This is the top surface of a drone's left inner wing panel, part of the closed box that resists twist. x runs outboard from the root, y aft, z up from the flat underside.

- Span: x 0 to 515.
- Outside at the root: z 19 at y −150, 35 at −60, 30 at 30, 13.5 at the rear edge, y 135.6.
- Outside at x 515: z 17.7 at y −140, 32 at −61, 28 at 19, 13.5 at the rear edge, y 113.2.
- A separate nose piece covers the leading edge and laps this surface by 10 to 20 mm.
- It is supported by end ribs, ribs at x 170 and 380, webs at y −62, −2 and 82, and a rear web.
- Twist: 50 N m, when one lift rotor pulls alone. Stiffness matters, against flutter.
- Outdoors, 0 to 40 °C, light rain.
- 60 a year.

With about 6,500 mm² enclosed, 50 N m puts only 50,000 / (2 × 6,500 × 1.5) = 2.6 MPa of shear into a 1.5 mm skin. Strength is no problem; the skin is chosen for stiffness in twist. Birch aircraft plywood with its grain at 45° to the span puts the fibres along the shear's pull and push.

Plywood bends easily one way and hardly two. I therefore join the root and outer sections by straight lines, and the sheet is laser-cut flat and bent hot over a form. The tight curve of the leading edge is left to the nose piece. The skin starts about 10 mm behind it, at y −150 at the root, which leaves the nose piece a lap to bond to.

No openings are cut in it, so the box stays closed on top. Glue along ribs and webs keeps the thin sheet from buckling, and paint keeps the rain out.

The part in CadQuery (millimetres):

```python
"""Left inner upper skin."""

import cadquery as cq

SPAN = 1774
NOSE = (-160, -124)  # y of the leading edge at root and tip
HINGE = (139, 62)  # y of the hinge line at root and tip
PARTING = 7  # z of the leading edge
RISE = 6.5  # of the upper surface, from the parting to the rear edge
CROWN = ((68, 65), (42, 42))  # fullness of the upper surface (fore, aft) at root and tip
WALL = 1.5
LAP = 0.18  # where the skins begin, as s of the ordinates
INNER = (0, 515)
SKIN_END = -3.4


def blend(ends, t):
    return ends[0] + (ends[1] - ends[0]) * t


def ordinate(end, s):
    """The surface at root (0) or tip (1); s runs from 0 at the leading edge to 1 at the skin's rear edge."""
    u, (fore, aft) = s * s, CROWN[end]
    y = NOSE[end] + (HINGE[end] + SKIN_END - NOSE[end]) * (u + 0.02 * s * (1 - s))
    return cq.Vector(0, y, PARTING + u * RISE + s * (1 - u) * (fore * (1 - u) + aft * u))


def foil(x, inset):
    """The upper surface's section at x, from the start of the skin to its rear edge."""
    steps, points = [blend((LAP, 1), (k / 18) ** 1.3) for k in range(19)], []
    for s in steps:
        ends = []
        for end in (0, 1):
            way = (ordinate(end, s + 1e-4) - ordinate(end, s - 1e-4)).normalized()
            inward = cq.Vector(0, way.z, -way.y)
            ends.append(ordinate(end, s) + inward * inset)
        points.append(blend(ends, x / SPAN) + cq.Vector(x, 0, 0))
    return cq.Edge.makeSpline(points, parameters=steps)


sections = []
for x in INNER:
    outer, inner = (foil(x, inset) for inset in (0, WALL))
    rear = cq.Edge.makeLine(outer.endPoint(), inner.endPoint())
    front = cq.Edge.makeLine(inner.startPoint(), outer.startPoint())
    sections.append(cq.Wire.assembleEdges([outer, rear, inner, front]))

result = cq.Workplane(obj=cq.Solid.makeLoft(sections, ruled=True))
```
